A distribution transformer on a pole platform must show its rating, voltages and serial number for decades. This is the blank for that plate; the data are marked on it afterwards.

- It lies on a flat steel carrier, 2 mm thick and 168 mm wide, on the front of the cooling fins.
- Four 3 mm rivets with 5.2 mm heads hold it, at the corners of a rectangle 152 mm wide and 86 mm high.
- From the middle of that rectangle the carrier reaches 51 mm down and 62 mm up. The plate must not overhang it.
- A 4 mm hole in the carrier, 54 mm above the same middle, must stay free.
- The only loads are wind, rain and cleaning by hand.
- It must not rust where the paint is scratched.
- 1,500 a year, each for one transformer.

The carrier gives the stiffness, so the plate itself can be thin: 1 mm of aluminium 5052-H32, laser cut and painted. Aluminium leaves no rust on the data if the paint is scratched.

I make it as large as the carrier allows, to leave the most room for text. At 166 × 100 mm it stays 1 mm inside the carrier at both sides and at the bottom. Its upper edge ends 2 mm below the free hole.

The rivet holes are 3.3 mm, which gives 3 mm rivets a little play to find all four holes in the carrier. They sit 7 mm in from the edges, so a 5.2 mm head lies fully on the plate with more than 4 mm outside it. The corners have a 2 mm radius. The front edge is broken by 0.3 mm, because hands wipe across it and paint is thin on a sharp edge.

CAD program (build123d, mm):

```python
"""Rating plate."""

from build123d import *

PLATE_BREAK = 0.3
PLATE_W = 166
PLATE_H = 100
PLATE_T = 1
RIVET_HOLE = 3.3
RIVET_EDGE = 7


def rivet_holes():
    return GridLocations(PLATE_W - 2 * RIVET_EDGE, PLATE_H - 2 * RIVET_EDGE, 2, 2)


with BuildPart() as part:
    with BuildSketch():
        RectangleRounded(PLATE_W, PLATE_H, 2)
    extrude(amount=PLATE_T)
    chamfer(part.edges().group_by(Axis.Z)[-1], PLATE_BREAK)
    with rivet_holes():
        Hole(RIVET_HOLE / 2)

result = part.part
```
